The chuck carries a silicon wafer in a spin coater, holds it by vacuum and lifts off by hand. Datum: the driver's flat top face, 32 across, on the spindle axis; mm.

- Wafer: 100 across with a 32.5 flat. No resist may be drawn under it. A 150 wafer must fit too, and is spun at no more than 6,000 rpm.
- Spindle nose: 10 across, 8.5 high, with an O-ring centred at 3.5. Vacuum, 60 kPa below atmosphere, comes up through it.
- Two pins, 3 across, pointed, stand 8 high on a 21 circle. They must engage without the operator looking for an angle.
- A fixed collar, 60 across and 34 inside, surrounds the driver up to 4.6. Its top carries screws that must stay dry.
- Bowl floor: 8 below the datum.
- Speed 10,000 rpm; torque on the wafer 0.2 N m.
- Resist, acetone, PGMEA, isopropanol.
- 300 a year.

Run-out decides the film, so socket, seat and rim are turned in one chucking. Aluminium 6061-T6 keeps the inertia low. The face is lapped and hard-anodised against wear and solvent.

At 75 mm across, the face leaves the wafer 12.5 mm of overhang, and 9.8 at its flat. Six ring grooves and a cross, 1.6 mm wide, open about 1,380 mm² to the vacuum. That gives 83 N at 60 kPa, and 0.24 N m at a friction of 0.12.

The socket is 9 mm deep, so the hub lands on the driver with 0.5 mm left above the nose. Twelve holes with 60° funnels, which run into each other, meet the pins at any angle and before the O-ring grips.

A skirt, 62 mm inside, reaches 2.6 mm down past the collar's top with 1 mm all round, and sheds drips outside its screws.

The part in CadQuery (millimetres):

```python
"""Chuck. z = 0 is the floor of its socket; the spindle's nose centres it, and its hub sits on the driver."""

import math
import cadquery as cq


def sin(angle):
    return math.sin(math.radians(angle))


def cos(angle):
    return math.cos(math.radians(angle))


def tan(angle):
    return math.tan(math.radians(angle))


def on_circle(diameter, *angles):
    return [(diameter / 2 * cos(a), diameter / 2 * sin(a)) for a in angles]


EDGE = 0.5
DRIVER_D = 32
NOSE_BORE = 10
PIN_CIRCLE = 21
PIN_HOLE = 3.2
PIN_HOLES = 12
PIN_HOLE_DEEP = 8.5
PIN_FUNNEL_D = 5.6
PIN_POINT = 60
CHUCK_PIN_HOLES = on_circle(PIN_CIRCLE, *range(0, 360, 360 // PIN_HOLES))
COLLAR_BEAD_D = 60
CHUCK_D, CHUCK_T, CHUCK_SOCKET, CHUCK_HOLE, GROOVE_W, GROOVE_DEEP = 75, 2, 9, 3, 1.6, 0.5
SKIRT_D, SKIRT_BORE, SKIRT_H, SKIRT_ROOF = 66, COLLAR_BEAD_D + 2, 7, 3
CHUCK_OUTSIDE = [(DRIVER_D - 2 * EDGE, -CHUCK_SOCKET), (DRIVER_D, EDGE - CHUCK_SOCKET), (DRIVER_D, -SKIRT_H), (SKIRT_D, -SKIRT_H), (SKIRT_D, CHUCK_T - 4),
                 (CHUCK_D, CHUCK_T - 2.5), (CHUCK_D, CHUCK_T)]
CHUCK_BORE = [(NOSE_BORE + 1.2, -CHUCK_SOCKET), (NOSE_BORE, 1.5 - CHUCK_SOCKET), (NOSE_BORE, 0)]
CHUCK_RINGS = range(13, 69, 11)


def turned(*corners):
    """A half section through corners (diameter, z), revolved about Z."""
    return (
        cq.Workplane("XZ")
        .polyline([(d / 2, z) for d, z in corners])
        .close()
        .revolve(360, (0, 0, 0), (0, 1, 0))
    )


chuck = (
    turned(*CHUCK_OUTSIDE, (CHUCK_HOLE, CHUCK_T), (CHUCK_HOLE, 0), *reversed(CHUCK_BORE))
    .edges(cq.selectors.NearestToPointSelector((0, 0, CHUCK_T - 4)))
    .fillet(2)
    .edges(cq.selectors.NearestToPointSelector((0, 0, CHUCK_T - 2.5)))
    .fillet(1)
)

# the collar stands inside the skirt
chuck = chuck.cut(
    cq.Workplane("XY", origin=(0, 0, -SKIRT_H))
    .circle(SKIRT_BORE / 2)
    .circle(DRIVER_D / 2)
    .extrude(SKIRT_H - SKIRT_ROOF)
)

face_plane = cq.Workplane("XY", origin=(0, 0, CHUCK_T))
grooves = face_plane.slot2D(CHUCK_RINGS[-1] - 0.2 + GROOVE_W, GROOVE_W, 0).extrude(-GROOVE_DEEP)
grooves = grooves.union(
    face_plane.slot2D(CHUCK_RINGS[-1] - 0.2 + GROOVE_W, GROOVE_W, 90).extrude(-GROOVE_DEEP)
)
for diameter in CHUCK_RINGS:
    grooves = grooves.union(
        face_plane.circle((diameter + GROOVE_W) / 2)
        .circle((diameter - GROOVE_W) / 2)
        .extrude(-GROOVE_DEEP)
    )
chuck = chuck.cut(grooves)

# a blind hole up from z = 0, with its funnel and the drill's point
pin_hole = turned(
    (0, 0),
    (PIN_FUNNEL_D, 0),
    (PIN_HOLE, (PIN_FUNNEL_D - PIN_HOLE) / 2 / tan(PIN_POINT / 2)),
    (PIN_HOLE, PIN_HOLE_DEEP),
    (0, PIN_HOLE_DEEP + PIN_HOLE / 2 / tan(59)),
)
for x, y in CHUCK_PIN_HOLES:  # the funnels run into each other
    chuck = chuck.cut(pin_hole.translate((x, y, -CHUCK_SOCKET)))

result = chuck
```
